A tube furnace stands on a cabinet frame 1660 mm long and 480 mm deep, which is never taken apart. This part is its corner upright. Counted from the floor, the frame's underside is at 90 mm and the deck's underside at 548 mm. At its top and bottom, 35 mm square rails meet two neighbouring sides of the upright, flush with its ends and outer faces. An 8 mm castor plate covers its foot and the deck covers its head. Between the rails, sheet panels lie flush with the outer faces.

The machine weighs about 230 kg. If it is about to tip backward on an uneven floor, two rear feet carry everything: 230 × 9.81 / 2 = 1.13 kN each, up to 111.5 mm behind the upright's axis. It stands in a dry laboratory. We need 160 a year.

The frame stays together for life, so the post is sawn from S235 square tube and MIG welded in. It is 458 mm long, the distance from the frame's underside to the deck. The 35 mm section matches the rails, which keeps all the outer faces level for the panels.

A 2 mm wall is enough. If one post took a foot's whole moment, that would be 1130 N × 111.5 mm = 126 N m. Over a section modulus of 2.63 cm³ this gives 48 MPa, and the direct load adds 1130 / 250 = 4.5 MPa. S235 yields at 235 MPa.

Deck and castor plate close both ends of the tube. A 3.8 mm hole therefore lets the heated air out during welding. It sits halfway up, in the side that faces along the cabinet, where a panel hides it.

The part in CadQuery (millimetres):

```python
"""Post, drawn about its middle: z = 0 lies 319 above the floor, and +x points along the cabinet, toward its middle."""

import cadquery as cq

PLATE = 2
FRAME_Z, DECK_Z = 90, 550
BOX, BOX_WALL, BOX_R = 35, 2, 3  # square tube
BOX_VENT = 3.8  # weld vent
FRAME_TOP = DECK_Z - PLATE

length = FRAME_TOP - FRAME_Z

bore = (
    cq.Workplane("XY")
    .box(BOX - 2 * BOX_WALL, BOX - 2 * BOX_WALL, length)
    .edges("|Z")
    .fillet(BOX_R - BOX_WALL)
)
vent = (
    cq.Workplane("YZ", origin=(BOX / 2, 0, 0))
    .circle(BOX_VENT / 2)
    .extrude(2 * BOX_WALL, both=True)
)
tube = (
    cq.Workplane("XY")
    .box(BOX, BOX, length)
    .edges("|Z")
    .fillet(BOX_R)
    .cut(bore)
    .cut(vent)
)

result = tube
```
